Between motor and brush roller of a robot vacuum sits a double gear that turns loose at about 1,560 rpm on a fixed 2 mm steel pin. Count from the end that the motor drives: the motor's pinion, 12 teeth with a profile shift of +0.3, covers the first 3 mm at 21.6 mm centres. The roller's gear, 34 teeth with a shift of -0.3, lies between 3.5 and 8.0 mm at 17.4 mm centres. All teeth are module 0.6 and 20 degrees. The two stages together must give 7.1 : 1. The roller's mesh carries 4.5 N, or 12 N at the motor's limit, and the case leaves a radius of 18.7 mm round the pin. The gear goes on with its other end first. Yearly need: 100,000.

The centres give the counts: 60 teeth toward the motor and 24 toward the roller, so 5 x 34/24 = 7.1. The large wheel's tips reach 18.4 mm, which the case allows. Acetal suits a gear that runs fast and dry on steel, and moulding makes both sets of teeth in one piece.

The pinion is 16 mm across. Solid, it would shrink unevenly and pull its teeth out of shape. I core it from its end, 4.4 mm deep, which leaves about 1.5 mm under the teeth and a hub round the pin. The large wheel is recessed from the other side to a 1.6 mm web.

The bore is 2.08 mm and runs the full 7.9 mm, so the gear can't tilt much. Its chamfer is at the pinion's end, which meets the pin first. The gate lies on a sunken pad beside the hub, clear of the thrust face.

CAD program (CadQuery, mm):

```python
"""Roller idler."""

import math
import cadquery as cq

LEAN = 0.6  # draft of the pinion's coring, degrees; teeth, bore and the wheel's recess are straight


def polar(r, angle):
    return r * math.cos(math.radians(angle)), r * math.sin(math.radians(angle))


IDLER_GATE = (3.9, 0, 0.25)  # an idler is gated on a sunken pad in its web, beside its thrust face
LEAD = 0.4  # lead-in chamfer of bores and sockets
ROLL_M = 0.6
ROLL_TEETH = (12, 60, 24, 34)


def teeth(module, count, shift, z=0):
    """Involute spur teeth, 20 degrees, with backlash; a tooth stands on +x."""
    pitch, pressure = module * count / 2, math.radians(20)
    base, tip, root = pitch * math.cos(pressure), pitch + module * (1 + shift), pitch - module * (1.25 - shift)
    thick = module * (math.pi / 2 + 2 * shift * math.tan(pressure) - 0.08)

    def half(r):
        roll = math.acos(min(base / r, 1))
        return math.degrees(thick / (2 * pitch) + math.tan(pressure) - pressure - math.tan(roll) + roll)

    flank = (root, (max(root, base) + tip) / 2, tip)
    outline = cq.Workplane("XY", origin=(0, 0, z)).moveTo(*polar(root, -half(root)))
    for k in range(count):
        middle = 360 * k / count
        up, down = [polar(r, middle - half(r)) for r in flank], [polar(r, middle + half(r)) for r in flank[::-1]]
        if k:
            outline = outline.lineTo(*up[0])
        outline = outline.threePointArc(up[1], up[2]).lineTo(*down[0]).threePointArc(down[1], down[2])
    return outline.close()


module = ROLL_M
large = ROLL_TEETH[1]
small = ROLL_TEETH[2]
wide = 3
long = 4.9
top = wide + long

# wheel, with a recess round its hub
gear = teeth(module, large, -0.3).extrude(wide)
recess = cq.Workplane("XY").circle(module * (large / 2 - 4)).circle(3).extrude(wide - 1.6)
gear = gear.cut(recess)

# gate pad
gate = (
    cq.Workplane("XY", origin=IDLER_GATE)
    .circle(1.3)
    .extrude(wide - 1.6 - IDLER_GATE[2])
)
gear = gear.union(gate)

# pinion, cored from its end
gear = gear.union(teeth(module, small, 0.3, wide).extrude(long))
core_floor = wide + 0.5
core_r = module * (small / 2 - 3.5)
draft = (top - core_floor) * math.tan(math.radians(LEAN))
coring = (
    cq.Workplane("XZ")
    .polyline([(2.6, top), (core_r, top), (core_r - draft, core_floor), (2.6 + draft, core_floor)])
    .close()
    .revolve(360, (0, 0, 0), (0, 1, 0))
)
gear = gear.cut(coring)

# bore, with its lead-in at the pinion's end
bore = (
    cq.Workplane("XZ")
    .polyline([(0, 0), (1.04, 0), (1.04, top - LEAD), (1.04 + LEAD, top), (0, top)])
    .close()
    .revolve(360, (0, 0, 0), (0, 1, 0))
)
result = gear.cut(bore)
```
